This panel closes the lower side of a wall box's splice room and carries the fixed half of its cover's hinge; x runs from the box's left end, y up from mid-height, z out from the wall. It stands on a ledge at z 4, inner face at y -80, from the end wall, which leans in from x 3 at z 144 to 4.2 at the ledge, to a joint slanting from x 345.6 at the ledge to 297.4 at z 144, laps 3.5 mm past that joint, over a neighbour that starts 0.6 mm beyond it and whose outer face is y -86, and meets a gasket at z 145.6; a 3 mm pin at y -86.5, z 148.5 needs seven bearings, 20.6 long, every 42 mm from x 11; its knurled tail, 3.4 mm thick, bites in the first. The ledge has a groove for sealant, and the neighbour a rebate for it under the lap. Screws of 2.9 mm hold it at y -73: x 40, 110, 180, 250 on seats at z 12, and x 285 on a flange at z 130; two more run along x at y -75.5, z 45.5 and 96.5, against faces that lean with the end wall from x 12.5 at z 144, and so stand at x 13.4 and 12.9. It must be V-0 and keep out dust and water jets to IP55, 20,000 a year.

A flat wall about 340 mm long wants stiffness without weight. I mould it in PC-ABS V0, 3 mm thick, with ribs 2.2 mm wide and 7 mm deep every 18 mm. The tool opens across the face, so the ribs and the frame among them need no slides; they only need 1° of draft.

The hinge bores run across that pull. A core pin through all seven would be over 270 mm long and 3.2 mm thick. Instead each knuckle is open to one side in its middle third and to the other at its ends, so fingers from the two mould halves form the bore between them. The first knuckle has a countersunk mouth for the pin. At 4.2 mm it is wider than the slot by which the finger there leaves, 3.4 mm at the pin, so it is cut after moulding, which saves a slide.

Ears 2.5 mm thick stand inward for the screws, and those at the end wall are slotted. The other five have round holes along z, across the pull, so the tool needs two slides: one at the lower edge with four pins, and one at the upper edge with a single pin. A rebate along the end edge takes sealant, and a lip covers the slanted joint from outside.

The part in FreeCAD (millimetres):

```python
"""Ribbed panel."""

import FreeCAD as App
import Part
from FreeCAD import Vector
from math import cos, radians, sqrt, tan

WIDTH = 180
HEIGHT = 152
FRONT = -WIDTH / 2
WALL, PLAY = 3, 0.1
DRAFT, SHUT_DRAFT = 1, 3  # ribs and bosses; steel that shuts on steel
DEEP_DRAFT = 0.5  # the deep walls lean in toward the back
RIM, LAND = 144, 145.6  # top of the walls, and of the lips that press the gaskets
LIP_INSET = 2
LEDGE = 4
LEAN, SEAM_FOOT = 19, 347  # the slanted joint between the two rooms
SEALANT = 1.5  # depth of the rebate for sealant
CLEAR = 3.4
BOSS_DEPTH = 9
EAR = 8.6
TAB = 2.5
DECK = WALL + BOSS_DEPTH  # top of the bosses on the back
PANEL_IN, PANEL_OUT, PORT_WALL_OUT = -80, -83, -86
RIB, RIB_FIRST, RIB_PITCH, RIB_COUNT = 2.2, 19, 18, 18
RAIL, BAND = 2.5, 3.5
FRAME_X, FRAME_Z, BAR_Z = (196, 254), (7.5, 43), 58.5  # the frame among the ribs, and the bar over it
PANEL_FEET = [(x, -73) for x in (40, 110, 180, 250)]
COVER_END = 296.8
AXIS_INSET = 3.5
KNUCKLE = 4.2
HINGE_Z = HEIGHT - AXIS_INSET
NOTCH = HINGE_Z - RIM
COVER_HINGE = FRONT + AXIS_INSET
KNUCKLE_PITCH, KNUCKLE_GAP, KNUCKLE_COUNT = 21, 0.4, 14
KNUCKLES = [11 + k * KNUCKLE_PITCH for k in range(KNUCKLE_COUNT)]
PANEL_KNUCKLES = KNUCKLES[::2]
PIN_BORE = 3.2
ENTRY_Z = 71
PLATE_BOSS = 12.5
PLATE_SCREWS = [(-75.5, ENTRY_Z + dz) for dz in (-25.5, 25.5)]
STEEL = 1.5
SHELF = 128.5
PANEL_TIE = (285, -73)


def seam(z):
    return SEAM_FOOT - z * tan(radians(LEAN))


def inset(z):
    """How far a deep wall stands in at that height."""
    return (RIM - z) * tan(radians(DEEP_DRAFT))


def slant(y, x0, x1, z0, z1, depth, draft):
    """A strip along the slanted joint, from x0 to x1 beside it."""
    def outline(y, x0, x1, z0, z1):
        points = [(seam(z0) + x0, z0), (seam(z0) + x1, z0), (seam(z1) + x1, z1), (seam(z1) + x0, z1)]
        return [Vector(x, y, z) for x, z in points]

    shrink = depth * tan(radians(draft))
    side = shrink / cos(radians(LEAN))
    base = outline(y, x0, x1, z0, z1)
    tip = outline(y - depth, x0 + side, x1 - side, z0 + shrink, z1 - shrink)
    rings = [base, tip] + [[base[i - 1], base[i], tip[i], tip[i - 1]] for i in range(4)]
    faces = [Part.Face(Part.makePolygon(ring + ring[:1])) for ring in rings]
    return Part.Solid(Part.Shell(faces))


def blocks(edges, y0, y1, draft=0, grow=0):
    """Blocks by their edges in x and z, which narrow from y0 to y1."""
    shrink = abs(y1 - y0) * tan(radians(draft)) - grow
    (ya, a), (yb, b) = sorted([(y0, -grow), (y1, shrink)])
    return [
        Part.makeWedge(
            x0 + a, ya, z0 + a, z0 + b, x0 + b,
            x1 - a, yb, z1 - a, z1 - b, x1 - b,
        )
        for x0, x1, z0, z1 in edges
    ]


def ears(body, z, spots, wall_y):
    """Flat screw ears that stand in from a front wall."""
    for x, y in spots:
        grow = (y - wall_y) * tan(radians(DEEP_DRAFT))
        body = body.fuse(blocks([(x - EAR / 2, x + EAR / 2, z, z + TAB)], wall_y, y + EAR / 2, DEEP_DRAFT, grow))
    return body.cut([Part.makeCylinder(CLEAR / 2, TAB + 2, Vector(x, y, z - 1)) for x, y in spots])


def knuckle_windows(centres, open_top=0):
    """Each knuckle is open to one side in its middle third and to the other at its ends, so its bore needs no core pin."""
    third, slope = KNUCKLE_PITCH / 6, tan(radians(SHUT_DRAFT))
    grow, half = NOTCH * slope, PIN_BORE / 2 + PLAY
    low, high = HINGE_Z - half, HINGE_Z + half
    middle = blocks(
        [(x - third, x + third, low, high + open_top) for x in centres],
        COVER_HINGE + NOTCH, COVER_HINGE, SHUT_DRAFT, grow,
    )
    boxes = []
    for x in centres:
        boxes.append((x - KNUCKLE_PITCH / 2, x - third, low, high))
        boxes.append((x + third, x + KNUCKLE_PITCH / 2, low, high))
    ends = blocks(boxes, COVER_HINGE - NOTCH, COVER_HINGE, SHUT_DRAFT, grow)
    return middle, ends


left, lip_end = WALL + PLAY, COVER_END - LIP_INSET
ribs = [RIB_FIRST + k * RIB_PITCH for k in range(RIB_COUNT)]
framed = [x for x in ribs if FRAME_X[0] < x < FRAME_X[1]]
half = RIB / 2

outline = [
    (left + inset(LEDGE), LEDGE), (seam(LEDGE), LEDGE), (seam(RIM), RIM), (lip_end, RIM),
    (lip_end, LAND), (LIP_INSET, LAND), (LIP_INSET, RIM), (left, RIM),
]
points = [Vector(x, PANEL_IN, z) for x, z in outline]
panel = Part.Face(Part.makePolygon(points + points[:1])).extrude(Vector(0, -WALL, 0))
panel = panel.cut(blocks([(0, left + inset(LEDGE) + SEALANT / 2, LEDGE, RIM)], PANEL_IN, PANEL_IN - SEALANT))  # rebate for sealant

# Ribs, the frame among them, top rail and slanted border
bars = []
for x in ribs:
    # each rib ends inside the top rail or the slanted border
    top = min(RIM - RAIL / 2, (SEAM_FOOT - WALL / 2 - x) / tan(radians(LEAN)))
    if x in (framed[0], framed[-1]):
        foot = BAR_Z
    elif x in framed:
        foot = FRAME_Z[1]
    else:
        foot = LEDGE
    bars.append((x - half, x + half, foot, top))
bars += [(x - half, x + half, LEDGE, FRAME_Z[0]) for x in framed[:-1]]
bars += [(FRAME_X[0] - half, FRAME_X[1] + half, z - half, z + half) for z in FRAME_Z]
bars.append((FRAME_X[0] - half, FRAME_X[0] + half, FRAME_Z[0] - half, FRAME_Z[1] + half))
bars.append((FRAME_X[1] - half, FRAME_X[1] + half, LEDGE, FRAME_Z[1] + half))
bars.append((framed[0] - half, framed[-1] + half, BAR_Z - half, BAR_Z + half))
bars.append((left, seam(RIM) - 1, RIM - RAIL, RIM))
panel = panel.fuse(slant(PANEL_OUT, -WALL, 0, LEDGE, RIM, PANEL_OUT - FRONT, DRAFT))
panel = panel.multiFuse(blocks(bars, PANEL_OUT, FRONT, DRAFT))

# Lip that holds the port wall's edge
panel = panel.fuse(slant(PORT_WALL_OUT, -1, BAND, LEDGE, RIM, BAND, DRAFT)).removeSplitter()

# Knuckles
knuckle_length = KNUCKLE_PITCH - KNUCKLE_GAP
start = -knuckle_length / 2
side = (PANEL_OUT - FRONT) / 2
shoulder = HINGE_Z - sqrt(KNUCKLE ** 2 - side ** 2)
front_top = Vector(start, COVER_HINGE - side, shoulder)
back_top = Vector(start, COVER_HINGE + side, shoulder)
front_foot = Vector(start, COVER_HINGE - side, RIM)
back_foot = Vector(start, COVER_HINGE + side, RIM)
profile = Part.Wire([
    Part.Arc(front_top, Vector(start, COVER_HINGE, HINGE_Z + KNUCKLE), back_top).toShape(),
    Part.LineSegment(back_top, back_foot).toShape(),
    Part.LineSegment(back_foot, front_foot).toShape(),
    Part.LineSegment(front_foot, front_top).toShape(),
])
knuckle = Part.Face(profile).extrude(Vector(knuckle_length, 0, 0))
knuckle = knuckle.cut(
    Part.makeCylinder(PIN_BORE / 2, knuckle_length + 2, Vector(start - 1, COVER_HINGE, HINGE_Z), Vector(1, 0, 0))
)
panel = panel.multiFuse([knuckle.translated(Vector(x, 0, 0)) for x in PANEL_KNUCKLES])
lead_in = Part.makeCone(
    (PIN_BORE + 1) / 2, (PIN_BORE + 1) / 2 - 0.6, 0.6,
    Vector(KNUCKLES[0] - knuckle_length / 2, COVER_HINGE, HINGE_Z), Vector(1, 0, 0),
)
panel = panel.cut(lead_in)  # lead-in for the pin's knurl
panel = panel.multiFuse(blocks([(max(x - 10, left), x + 10, RIM - 1, RIM) for x in PANEL_KNUCKLES], PANEL_OUT, FRONT))
panel = panel.removeSplitter()
for windows in knuckle_windows(PANEL_KNUCKLES, open_top=KNUCKLE):
    panel = panel.cut(windows)
panel = panel.cut(
    blocks(
        [(x + dx - 2.5, x + dx + 2.5, RIM - 1.3, RIM + 0.1) for x in PANEL_KNUCKLES for dx in (-3.5, 3.5)],
        PANEL_IN, PANEL_IN - 7, DRAFT,
    )
)  # coring

# Ears for the back, the adapter panel and the entry plate
panel = ears(panel, DECK, PANEL_FEET, PANEL_IN)
panel = ears(panel, SHELF + STEEL, [PANEL_TIE], PANEL_IN)
for y, z in PLATE_SCREWS:
    y0, y1 = PANEL_IN - 1, y + 4
    tab = Part.makeBox(TAB, y1 - y0, 10, Vector(PLATE_BOSS, y0, z - 5))
    tab = tab.cut(Part.makeCylinder(CLEAR / 2, TAB, Vector(PLATE_BOSS, y, z), Vector(1, 0, 0)))
    tab = tab.cut(Part.makeBox(TAB, y1 - y + 1, CLEAR, Vector(PLATE_BOSS, y, z - CLEAR / 2)))
    tab.rotate(Vector(0, 0, RIM), Vector(0, 1, 0), -DEEP_DRAFT)
    panel = panel.fuse(tab)

result = panel.removeSplitter()
Part.show(result)
```
